This is the upper half of a pet robot's body, seen from all sides; 20,000 are needed a year, and it carries a 0.55 kg tilting head whose drive can put 0.6 N m into it. With x from the middle plane, y rearward and z from the floor, it meets the lower tub on a plane through y 45, z 93.5 that rises 0.31 mm per mm to the rear, where the tub has a tongue 2 mm high, 1.3 mm inside the skin, and screws come up at (±50, -17, 94) and (±54, 104, 126). The neck's flange bolts up against z 165 at (±49, 47) and (±49, 65), a 79 mm wide chest panel plugs in from above, a 57 mm wide front window straddles the joint up to z 88 and needs backing, and tyres 100 mm across and 48 mm wide turn about y 5, z 50, centred at x ±94, in housings that belong to the tub and rise inside this shell to z 104, 0.25 mm clear of its skin.

A large visible skin at this volume points to injection moulding, and ABS gives a good surface and takes tapping screws. The form is an egg with 2.4 mm walls, whose curvature stiffens it and lets most of it leave the mould freely.

Along the joint I cut a rebate that reaches 2.4 mm above the joint plane and lies 1.15 mm inside the skin. The tongue then has 0.15 mm at its side and 0.4 mm over it, so the edges line up and the screws set the height. Eight posts hang from the roof, four down to the tub's screws and four to the neck's flange, so the head's load goes straight into the shell.

The chest panel's opening tapers inward, so the panel centres itself like a plug. Three 1.4 mm ribs reach down behind the window's edge and stop it from being pushed in. The wheel arches are plain openings in the skin, as the tub's housings close them inside. They have a radius of 51.5 mm, which leaves 1.5 mm behind the tread, and their inner edges stand about 4.5 mm off the tyres.

The part in FreeCAD (millimetres):

```python
"""Body shell."""

import math
import FreeCAD as App
import Part
from FreeCAD import Vector

WALL, RIB, SEAM_GAP = 2.4, 1.4, 0.15
DRAFT = math.tan(math.radians(0.6))
SIDES = (-1, 1)
BOSS = 6
PILOT = 2.3
SEAM_Z = 93.5
SEAM_SLOPE = 0.31
TONGUE = 2
CLEARANCE = 30
BODY = ((SEAM_Z, SEAM_SLOPE, 88, -46, 136, 2.1), (197, 50, 2.5, 1.9, 1.7, 2, 0), (CLEARANCE, 18, 2, 1.8, 2, 2.8, 0.52))
TYRE_R = 50
AXLE_Y = 5
ARCH_X, ARCH_R, ARCH_FALL = 65, 51.5, 10
TRIM_APEX, TRIM_WAY = Vector(0, 62, 70), Vector(0, -0.375, 0.927)
TRIM_EDGE = [(0, -39, 109.5), (12, -37, 113), (23, -32, 122), (31, -24, 135), (36, -14, 149), (38.5, -2, 163), (39.5, 13, 176), (39.5, 33, 186),
             (39, 57, 188), (34, 82, 180), (21, 100, 171), (0, 107, 168)]
WINDOW_HALF, WINDOW_TOP, WINDOW_BOTTOM = 28.5, (84.3, 88), (59.3, 63)   # heights in the middle and at the corners
WINDOW_RIBS = [(0, (-41.5, 56.8), (-40.2, 86.8)), *((s * 20, (-39.4, 58.3), (-37.9, 88.4)) for s in SIDES)]   # x; y and z behind the flange's two edges
BODY_SCREWS = [(s * x, y, z) for s in SIDES for x, y, z in ((50, -17, 94), (54, 104, 126))]
NECK_Y = 56
FLANGE_Z = 165
NECK_SCREWS = [(s * 49, NECK_Y + t * 9) for s in SIDES for t in SIDES]


def oval(z, slope, half, front, rear, n):
    """A closed section between an ellipse (n = 2) and a rounded square, on a plane that rises to the rear."""
    points = []
    for k in range(32):
        c, s = -math.sin(k * math.pi / 16), math.cos(k * math.pi / 16)
        r = (abs(c) ** n + abs(s) ** n) ** (-1 / n)
        along = (rear - front) / 2 * r * s
        points.append(Vector(half * r * c, (front + rear) / 2 + along, z + slope * along))
    curve = Part.BSplineCurve()
    curve.interpolate(Points=points, PeriodicFlag=True, Parameters=[float(k) for k in range(33)])
    return Part.Wire([curve.toShape()])


def egg_section(form, angle, inset=0.0):
    """The section of an egg at an angle from its widest one: 90 at the top, -90 at the bottom."""
    z, slope, half, front, rear, n = form[0]
    end, pole, full_side, full_front, full_rear, n_end, flat = form[1 if angle >= 0 else 2]
    h = abs(math.sin(math.radians(angle)))
    share = lambda full: flat + (1 - flat) * math.sqrt(1 - h ** full)
    y0, y1 = pole + (front + inset - pole) * share(full_front), pole + (rear - inset - pole) * share(full_rear)
    lean = slope * (1 - h * h)
    level = z + (end - math.copysign(inset, end - z) - z) * h + lean * (y0 + y1 - front - rear) / 2
    return oval(level, lean, (half - inset) * share(full_side), y0, y1, n + (n_end - n) * h ** 4)


def egg(inset=0.0):
    angles = (-90, -77, -64, -51, -39, -27, -16, -5, 4, 12, 20, 28, 37, 46, 55, 64, 73, 81, 89)
    return Part.makeLoft([egg_section(BODY, a, inset) for a in angles], True, False, False, 8)


def above_seam(lift=0.0):
    middle = (BODY[0][3] + BODY[0][4]) / 2
    box = Part.makeBox(400, 400, 200, Vector(-200, -200, 0))
    box.Placement = App.Placement(Vector(0, middle, SEAM_Z + lift),
                                  App.Rotation(Vector(1, 0, 0), math.degrees(math.atan(SEAM_SLOPE))))
    return box


def seam_plug(inset, height):
    """The seam's outline, set in and raised: the tub's tongue and the shell's rebate."""
    outline = egg_section(BODY, 0, inset).Edges[0].Curve
    outline.setOrigin(17)   # the curve starts at the front, in the window
    face = Part.Face(Part.Wire([outline.toShape()]))
    return face.translated(Vector(0, 0, -0.5)).extrude(Vector(0, 0, height + 0.5))


def post(x, y, d, tip, root):
    """An upright boss or core pin, d across at its tip and drafted toward its root."""
    length = abs(root - tip)
    return Part.makeCone(d / 2, d / 2 + DRAFT * length, length, Vector(x, y, tip), Vector(0, 0, math.copysign(1, root - tip)))


def block(x0, x1, y0, y1, tip, root):
    """An upright rib or pocket with the given plan at its tip, drafted toward its root."""
    a, b, rise = abs(x1 - x0) / 2, abs(y1 - y0) / 2, abs(root - tip)
    grow = rise * DRAFT
    wedge = Part.makeWedge(-a, 0, -b, -b - grow, -a - grow, a, rise, b, b + grow, a + grow)
    wedge.Placement = App.Placement(Vector((x0 + x1) / 2, (y0 + y1) / 2, tip),
                                    App.Rotation(Vector(1, 0, 0), 90 if root > tip else -90))
    return wedge


def mirrored(half):
    """A closed run of points from the half that starts and ends on the middle plane."""
    return [*half, *((-x, *rest) for x, *rest in half[-2:0:-1])]


def arches():
    """The two wheel arches: round behind the axle, with a roof that falls to the front."""
    r, fall = ARCH_R, math.radians(ARCH_FALL)
    roof = lambda y: r / math.cos(fall) + y * math.tan(fall)
    side = [(-90, -50), (r + 50 * DRAFT, -50), (r - roof(r) * DRAFT, roof(r)), (-90, roof(-90))]
    points = [Vector(ARCH_X - 10, AXLE_Y + y, TYRE_R + z) for y, z in side]
    arch = Part.Face(Part.makePolygon(points + points[:1])).extrude(Vector(80, 0, 0))
    corner = max(arch.Edges, key=lambda e: e.CenterOfMass.z)
    arch = arch.makeFillet(r - 0.5, [corner])

    # the inner wall leans with the draft
    wall_x = lambda z: ARCH_X + DRAFT * (z - TYRE_R)
    points = [Vector(x, -150, z) for x, z in ((0, -50), (wall_x(-50), -50), (wall_x(200), 200), (0, 200))]
    arch = arch.cut(Part.Face(Part.makePolygon(points + points[:1])).extrude(Vector(0, 300, 0))).Solids[0]
    wall = min(arch.Faces, key=lambda f: f.CenterOfMass.x)
    arch = arch.makeFillet(5, [e for e in wall.Edges if e.CenterOfMass.z > 1 and e.CenterOfMass.y > -80])
    return [arch, arch.mirror(Vector(0, 0, 0), Vector(1, 0, 0))]


def window_prism():
    """The belly window's outline, run through the front wall."""
    half = WINDOW_HALF
    at = lambda x, z: Vector(x, -30, z)
    top = Part.Arc(at(-half, WINDOW_TOP[1]), at(0, WINDOW_TOP[0]), at(half, WINDOW_TOP[1])).toShape()
    low = Part.Arc(at(-half, WINDOW_BOTTOM[1]), at(0, WINDOW_BOTTOM[0]), at(half, WINDOW_BOTTOM[1])).toShape()
    left = Part.makeLine(at(-half, WINDOW_TOP[1]), at(-half, WINDOW_BOTTOM[1]))
    right = Part.makeLine(at(half, WINDOW_TOP[1]), at(half, WINDOW_BOTTOM[1]))
    pane = Part.Face(Part.Wire([top, right, low, left]))
    prism = pane.extrude(Vector(0, -30, 0))
    return prism.makeFillet(4.5, [e for e in prism.Edges if e.BoundBox.YLength > 29])


def window_ribs(way):
    """Ribs that reach behind the window's flange: way is -1 for the tub's, +1 for the shell's."""
    ribs = []
    for x, *edges in WINDOW_RIBS:
        y, z = edges[way > 0]
        rib = block(x - RIB / 2, x + RIB / 2, -55, y + 3, z - way * 3.5, z + way * 30)
        ribs.append(rib.cut(block(x - 3, x + 3, -60, y, z + way * 0.4, z - way * 5)))
    return ribs


def trim_cone():
    """The chest trim's outline, drawn toward a point in the body, so that the trim seats in the shell like a plug."""
    rays = [Vector(*p) - TRIM_APEX for p in mirrored(TRIM_EDGE[::-1])]
    rings = []
    for far in (40, 135):
        curve = Part.BSplineCurve()
        curve.interpolate(Points=[TRIM_APEX + ray * (far / ray.dot(TRIM_WAY)) for ray in rays], PeriodicFlag=True)
        rings.append(Part.Wire([curve.toShape()]))
    return Part.makeLoft(rings, True, True)


def boss_cores(places, face, depth, pilot=PILOT):
    """Cores for pilot holes from the face of each boss; a negative depth goes down."""
    return [post(x, y, pilot - 2 * DRAFT * abs(depth) / 2, face + depth, face - math.copysign(0.1, depth)) for x, y in places]


room = egg(WALL)
room = room.cut([post(x, y, BOSS - 0.4, z, 200) for x, y, z in BODY_SCREWS])
room = room.cut([post(x, y, BOSS, FLANGE_Z, 200) for x, y in NECK_SCREWS])
room = room.cut(window_ribs(1))

shell = egg().cut(room)
shell = shell.common(above_seam(SEAM_GAP))
shell = shell.cut(seam_plug(1.15, TONGUE + 0.4))
shell = shell.cut(arches())
shell = shell.cut(window_prism())
shell = shell.cut(trim_cone())
for x, y, z in BODY_SCREWS:
    shell = shell.cut(boss_cores([(x, y)], z, 20))
shell = shell.cut(boss_cores(NECK_SCREWS, FLANGE_Z, 13))

result = shell
Part.show(result)
```
